A light laboratory stand needs a base that carries a 10 mm upright and stays flat on the bench. 30,000 are needed a year.

- Room on the bench: 220 x 160 mm; mass 0.45 kg at most.
- The upright's shoulder sits on top. Its M8 foot has two flats 6.5 mm apart and reaches 12.5 mm below the shoulder. The base must stop it turning.
- Under the top, a washer of 28 x 3 mm, spot-welded to the base, and an M8 nut 6.8 mm high clamp it with 3,100 N.
- Loads of 5 N hang 100 and 88.5 mm from the upright's axis and are swung along the base's length. They must fall inside the footprint.
- A hand can put 5 N m of bending into the upright.
- It is wiped with water and 70% ethanol.

Stiffness at low mass calls for a tray, not a plate: 1.5 mm DC01, blanked and drawn, weighs about 0.36 kg. It measures 200 x 140 mm at the bench.

The height is 14 mm because the foot hangs 12.5 mm below the top; that leaves 1.5 mm over the bench. The skirt slopes out 8 mm on each side, and the inside radii are 3 mm or more, twice the sheet, so that the draw does not tear.

Between the corners the skirt is cut back 4 mm. The base therefore stands on four short toes, and a slight bow in a long side cannot lift it.

The hole is 8.2 mm round with flats 6.7 mm apart, which keys the foot with 0.2 mm of play. It lies 35 mm off centre, so the loads fall 65 and 53.5 mm past the middle, within the 100 mm half length. The washer is welded on while the sheet is bare, and stiffens the top round the hole against the hand's 5 N m. Powder coat resists the wiping, with the hole masked to keep its play.

CAD program (CadQuery, mm):

```python
"""Base."""

import cadquery as cq

BASE_L, BASE_W, BASE_H = 200, 140, 14
BASE_T = 1.5
SKIRT = 8  # the skirt spreads this far on each side
CORNER_R, DECK_R = 6, 4.5
FOOT_L, FOOT_H, FOOT_R = 25, 4, 2
TOE_L, TOE_RUN, TOE_H = 8, 6, 1.5  # each foot dips to a toe at the corner
ROD_X = 35
ROD_D = 10
STUD_D = 8
STUD_AF = 6.5
STUD_PLAY = 0.2


def base_form(inset=0):
    """The solid under the base's outer face, or under a face that lies inset below it."""
    slope = SKIRT / BASE_H
    side = inset * (1 + slope**2) ** 0.5
    bottom, top = -BASE_H, BASE_H - inset
    return (
        cq.Workplane("XY")
        .workplane(offset=bottom)
        .rect(BASE_L - 2 * (side + slope * bottom), BASE_W - 2 * (side + slope * bottom))
        .workplane(offset=top - bottom)
        .rect(BASE_L - 2 * (side + slope * top), BASE_W - 2 * (side + slope * top))
        .loft()
        .edges(">>Z[1]")
        .fillet(CORNER_R - inset)
        .faces(">Z")
        .edges()
        .fillet(DECK_R - inset)
    )


upper = cq.Workplane("XY").box(2 * BASE_L, 2 * BASE_W, 2 * BASE_H, centered=(True, True, False))
base = base_form().cut(base_form(BASE_T)).intersect(upper)

for plane, length in (("XZ", BASE_L), ("YZ", BASE_W)):  # the skirt is cut back between the feet
    toe, foot = length / 2 - TOE_L, length / 2 - FOOT_L
    half = [(toe + TOE_RUN, -TOE_H), (toe - TOE_RUN, TOE_H), (foot, TOE_H), (foot - FOOT_H + TOE_H, FOOT_H)]
    gap = (
        cq.Sketch()
        .polygon([*half, *[(-x, z) for x, z in reversed(half)], half[0]])
        .vertices("not <Y")
        .fillet(FOOT_R)
        .reset()
    )
    base = base.cut(cq.Workplane(plane).placeSketch(gap).extrude(BASE_L, both=True))

# the keyed hole for the upright
key = cq.Sketch().circle((STUD_D + STUD_PLAY) / 2).rect(ROD_D, STUD_AF + STUD_PLAY, mode="i")
base = base.cut(cq.Workplane("XY", origin=(ROD_X, 0, 0)).placeSketch(key).extrude(BASE_H))

result = base
```
